A wooden toy race car, 178 mm long, needs a driver. Only the helmet shows, sitting in a round cockpit notch of 15 mm radius. Take the lowest point of the head, on the dowel's axis, as the datum.

- Mounting: a fluted beech dowel, 8 mm in diameter, stands 15 mm up from the datum. The body's seat is a shallow cup, 1.2 mm deep, which will be cut to match the head's underside.
- Size: 22 to 28 mm across, to look right on the car.
- Load: a child may pull it with 90 N in any direction, even at the very top. It would fit a small-parts cylinder, so it must never come off.
- It gets chewed, and dropped from 0.91 m with the car.
- Finish: silver, smooth all over, no fastener in view.
- Quantity: 3,000 a year.

A ball with a printed visor reads as a helmet, has no edge to hurt a child and fits its cup whichever way it is turned. I make it 25 mm across, in beech, like the dowel, so the glue joins wood to wood.

The one hole is 8 mm wide and 15.5 mm deep, half a millimetre more than the dowel needs, which leaves room for glue at the end. About 13.5 mm of the dowel is gripped, some 340 mm², so at 2 MPa a straight pull would have to reach about 700 N. Above the hole, 9.5 mm of solid wood remains.

The ball is turned from rod with its crown outward and parted off at the underside. It is tumbled smooth and lacquered, and only then drilled. The drill removes the parting pip and leaves bare wood for the glue.

The part in OpenSCAD (millimetres):

```openscad
// Head. The driver's helmet: a ball that stands on z = 0, drilled from below.

$fn = 192;

head_d = 25;
dowel_d = 8;
dowel_hole_depth = 15.5;  // in the head and in the body

eps = 0.01;

module dowel_hole() {
    translate([0, 0, -eps])
        cylinder(d = dowel_d, h = dowel_hole_depth + eps);
}

// The half disc has its ends on the axis, so the ball reaches both poles.
module ball(d) {
    rotate_extrude()
        intersection() {
            rotate(90)
                circle(d = d);
            translate([0, -d / 2 - eps])
                square([d / 2 + eps, d + 2 * eps]);
        }
}

module head() {
    difference() {
        translate([0, 0, head_d / 2])
            ball(head_d);
        dowel_hole();
    }
}

head();
```
